- Drives the sliding stage of a telescopic fork through a straight rack.
- Rack: steel, module 2, 20° pressure angle, 10 mm wide. Its pitch line runs 20 mm from the gearbox shaft's axis.
- Shaft: 14 mm with a 5 mm key. It stands 9.5 mm beyond its shoulder and has an M5 thread in its end for a 20 mm washer.
- Force at the rack: 600 N in regular work, 1,200 N at peak, both ways.
- Speed: 100 mm/s, some 48 rpm.
- Light grease, indoor dust.
- The mesh must never bind, though mounts vary by some hundredths.
- 60 a year.

With the axis 20 mm from the pitch line, module 2 gives 20 teeth. That is above 17, so the teeth aren't undercut.

The width is 10 mm. It matches the rack and stands 0.5 mm proud of the shaft end, so the washer clamps the pinion on the shoulder and not the shaft.

Tooth bending at peak is 1,200 / (10 × 2 × 0.32) = 188 MPa. The key is loaded as much: 24 N·m at 7 mm radius is 3.4 kN on about 2 x 9.5 mm, or 180 MPa. Both suit C45 but would be too much for plastic. Under the keyway, 8 mm of metal remains to the tooth roots.

The teeth are 0.1 mm thin at the pitch circle, which keeps the mesh free when the mounts vary. Blank turned, keyway broached, teeth hobbed: at 60 a year this needs no special tool.

CAD program (build123d, mm):

```python
"""Fork pinion."""

import math
from build123d import *

Z = Vector(0, 0, 1)
SIDES = (1, -1)
MODULE = 2
PINION_TEETH = 20
RACK_W = 10


def outline(points):
    """A face with these corners; a third number rounds its corner."""
    ends, edges = [], []
    for k, p in enumerate(points):
        a, b, c = (Vector(*q[:2]) for q in (points[k - 1], p, points[(k + 1) % len(points)]))
        u, v = (a - b).normalized(), (c - b).normalized()
        half, r = math.acos(max(-1, u.dot(v))) / 2, p[2] if len(p) > 2 else 0
        ends.append((b + u * r / math.tan(half), b + v * r / math.tan(half)))
        if r:
            edges.append(Edge.make_three_point_arc(ends[-1][0], b + (u + v).normalized() * (r / math.sin(half) - r), ends[-1][1]))
    edges += [Edge.make_line(ends[k - 1][1], end[0]) for k, end in enumerate(ends) if (end[0] - ends[k - 1][1]).length > 1e-6]
    face = Face(Wire.combine(edges)[0])
    return face if face.normal_at().Z > 0 else -face


def rect(w, h, r=0, at=(0, 0)):
    return outline([(at[0] + i * w / 2, at[1] + j * h / 2, r) for i, j in ((-1, -1), (1, -1), (1, 1), (-1, 1))])


def disc(d, at=(0, 0)):
    return Face(Wire.make_circle(d / 2, Plane((*at, 0))))


def along_z(face, z0, z1, mode=Mode.ADD):
    extrude(Plane.XY.offset(z0) * face, z1 - z0, dir=Z, mode=mode)


CUT = Mode.SUBTRACT


def keyed(d, key, over):
    """Section of a bore with its keyway (DIN 6885), or of a shaft with its key, toward +x."""
    return (disc(d) + rect(d / 2 + over, key, at=((d / 2 + over) / 2, 0))).face()


BACKLASH = 0.1

pitch_r = MODULE * PINION_TEETH / 2
base_r, root_r, tip_r = pitch_r * math.cos(math.radians(20)), pitch_r - 1.25 * MODULE, pitch_r + MODULE

def involute(r):
    a = math.acos(min(base_r / r, 1))
    return math.tan(a) - a

def flank(r, s):
    a = (math.pi * MODULE / 2 - BACKLASH) / (2 * pitch_r) + involute(pitch_r) - involute(r)
    return (r * math.cos(a), s * r * math.sin(a))

with BuildSketch() as tooth:
    with BuildLine():
        for s in SIDES:
            Spline(*[flank(base_r + (tip_r - base_r) * (k / 5) ** 1.5, s) for k in range(6)])
        ThreePointArc(flank(tip_r, 1), (tip_r, 0), flank(tip_r, -1))
        Polyline(flank(base_r, 1), (0, 0), flank(base_r, -1))
    make_face()
with BuildPart() as p:
    with BuildSketch():
        Circle(root_r)
        with PolarLocations(0, PINION_TEETH):
            add(tooth.sketch)
    extrude(amount=RACK_W)
    along_z(keyed(14, 5, 2.3), 0, RACK_W, CUT)

result = p.part
```
